This part carries the cushion, and through it a rider of 136 kg (1,335 N), on the seat frame of a power chair. 200 a year, used outdoors.

All lengths run back from the seat's front edge. The frame under it is flat on top:
- two cross bars, 50 mm wide and 370 mm long, centred at 95 and 308 mm, with M5 threads 140 mm either side of the middle;
- two lengthwise webs, 10 mm thick, from 102 to 112 mm either side.

A front trim piece ends at 56 mm. The backrest's hinges begin at 438 mm. A small junction box hangs underneath at 385 mm, on M4 screws 38 mm either side of the middle. The cushion is held on by hook-and-loop tape and comes off for washing.

The frame already gives a flat grid of support, so a flat sheet will do, with no folds. I take 3 mm 5052 aluminium, laser-cut and powder-coated against rain and spills.

The largest open field lies between bars and webs: 163 × 204 mm. If the whole 1,335 N pressed on that field alone, a strip across the 163 mm would see 0.040 × 163² / 8 = 133 N mm for each millimetre of width, or about 89 MPa. That is under half of the sheet's yield.

It runs from 58 to 430 mm and is 370 mm wide, as long as the bars, so it clears the trim in front by 2 mm and the hinges behind by 8 mm. The corners have a 12 mm radius. Four 5.5 mm holes take the screws into the bars, and two of 4.5 mm hold the junction box. The top has no raised edge, which leaves it free for the tape.

CAD program (CadQuery, mm):

```python
"""Seat pan."""

import cadquery as cq

CLEAR = {3: 3.4, 4: 4.5, 5: 5.5, 6: 6.6, 8: 9}  # ISO 273 medium
PAN_T = 3
BARS = (95, 308)
RAIL_X = 185
RAIL_S = (56, 420)
PAN_BOLT_X = 140

JUNCTION = (385, 0)


def make_seat_pan():
    x0, x1 = RAIL_S[0] + 2, 430
    return (
        cq.Workplane("XY")
        .center((x0 + x1) / 2, 0)
        .rect(x1 - x0, 2 * RAIL_X)
        .extrude(PAN_T)
        .edges("|Z")
        .fillet(12)
        .faces(">Z")
        .workplane(origin=(0, 0, PAN_T))
        .pushPoints([(at, k * PAN_BOLT_X) for at in BARS for k in (-1, 1)])
        .hole(CLEAR[5])
        .faces(">Z")
        .workplane(origin=(0, 0, PAN_T))
        .pushPoints([(JUNCTION[0], k * 38) for k in (-1, 1)])
        .hole(CLEAR[4])
    )


result = make_seat_pan()
```
